Thread on its way to a sewing machine's needle is braked by being pinched between two equal discs on an upright post, so 2,000 discs a year are wanted. The post is 5.8 mm thick and has a 17 mm flange under the pair; a coil spring of 7.4 mm outside diameter presses on top with about 2.5 to 4 N. Together the discs may take up 8 mm of the post. The user slips 0.2 mm cotton in from the side by hand, and the thread then runs through for years without being cut or frayed.

The thread needs a wide mouth to enter and a flat face to be gripped on. Each disc has a flat about 11.5 mm across that runs through a 4 mm radius into a slope, and at the 17 mm rim it has fallen back 0.8 mm. Two discs face to face therefore open to about 1.6 mm at the edge, eight times the thread.

The outside diameter matches the post's flange. The 6 mm bore leaves 0.2 mm of play, so a disc can tip a little and follow the thread. The back has a flat 11 mm across, which seats the 7.4 mm spring. At 3.2 mm thick, the pair takes 6.4 mm of the post.

At this number I turn the discs from free-cutting steel bar and avoid a press tool. Nickel plating gives the thread a smooth surface.

The thread is pulled in against the post and there lies on the edge of the bore. A sharp edge on the gripping face would fray the cotton, so it has a 0.3 mm radius, smoothed before plating; the flat that grips still runs from 6.6 to about 11.5 mm across.

The model, in CadQuery:

```python
"""Tension disc."""

import cadquery as cq

DISC_T = 3.2

disc = (
    cq.Workplane("XZ")
    .polyline([(0, 0), (13 / 2, 0), (17 / 2, 0.8), (17 / 2, 2.7), (11 / 2, DISC_T), (0, DISC_T)])
    .close()
    .revolve(360, (0, 0, 0), (0, 1, 0))
)
disc = disc.faces("<Z").edges().fillet(4)
disc = disc.edges(cq.selectors.NearestToPointSelector((0, 0, 0.8))).fillet(0.3)
disc = disc.faces(">Z").workplane(origin=(0, 0, DISC_T)).hole(6)
disc = disc.faces("<Z").edges(cq.selectors.RadiusNthSelector(0)).fillet(0.3)  # the thread lies on the bore's edge; smooth it before plating

result = disc
```
